An infrared receiver sits inside a lamp's body and looks straight up, but the remote's signal comes in level from anywhere in the room. We need something that brings the signal down to it and closes the hole above it.

Heights are from the receiver's top face. The deck over it is a plate from 9.2 to 10.7 mm, with a 4.2 mm hole on the receiver's axis. Two rings on the deck stand either side of the hole, 3.4 mm from its axis; the taller one ends 15.5 mm up and blocks any level view below that. A dome drops over all this from above, so nothing may lean outward past the rings.

A child may press on the visible end, and it must not be possible to pull it out. Indoor use, 100,000 a year.

The signal has to turn through a right angle, whichever side it comes from. A clear rod with a cone sunk into its top does that. The cone's wall slopes at 45°. Polycarbonate reflects totally inside beyond about 39°, so level light turns down the rod without any mirror coating.

The rod is 4 mm thick and its top is 18.7 mm above the receiver. The cone is 1.5 mm deep, so all of it stands above the taller ring at 15.5 mm. The lower end stops 0.8 mm over the receiver and cannot press on it.

A flange 7 mm across and 1.2 mm thick lies under the deck and is glued there. It cannot pass the 4.2 mm hole, so a pull from outside works against the plate; a push is held by the glue.

It is injection moulded in a polished tool, parted and gated at the flange, where the mark is out of the light's way.

CAD program (FreeCAD, mm):

```python
"""Light guide. Closes the deck over the infrared receiver. The cone in its top turns what comes from the room, over the deck's two rings, down the rod. Here z counts from the ground under the lamp; the receiver's top face is at z = 78.8."""

import FreeCAD as App
import Part
from FreeCAD import Vector
from math import radians, tan

wall = 1.5
draft = 0.6
key_z = 75.4
usb_h = 3.2
deck_top = 89.5
deck_under = deck_top - wall
receiver_h = 5
guide_d, guide_top, guide_flange = 4, 97.5, (7, 1.2)
main_top = key_z - usb_h / 2


def lean(height, angle=draft):
    return height * tan(radians(angle))


r, (flange, flange_t), end = guide_d / 2, guide_flange, main_top + receiver_h + 0.8
top_r, under = r - lean(guide_top - deck_under), deck_under - flange_t
corners = [(0, end), (r - lean(under - end), end), (r, under), (flange / 2, under), (flange / 2 - 0.05, deck_under), (r, deck_under), (top_r, guide_top), (top_r - 0.4, guide_top), (0, guide_top - top_r + 0.4)]
profile = Part.Face(Part.makePolygon([Vector(x, 0, z) for x, z in corners + corners[:1]]))
guide = profile.revolve(Vector(0, 0, 0), Vector(0, 0, 1), 360)
rim = [e for e in guide.Edges if isinstance(e.Curve, Part.Circle) and abs(e.Curve.Radius - top_r) < 1e-4 and abs(e.Curve.Center.z - guide_top) < 1e-4]
guide = guide.makeFillet(0.2, rim)

result = guide
Part.show(result)
```
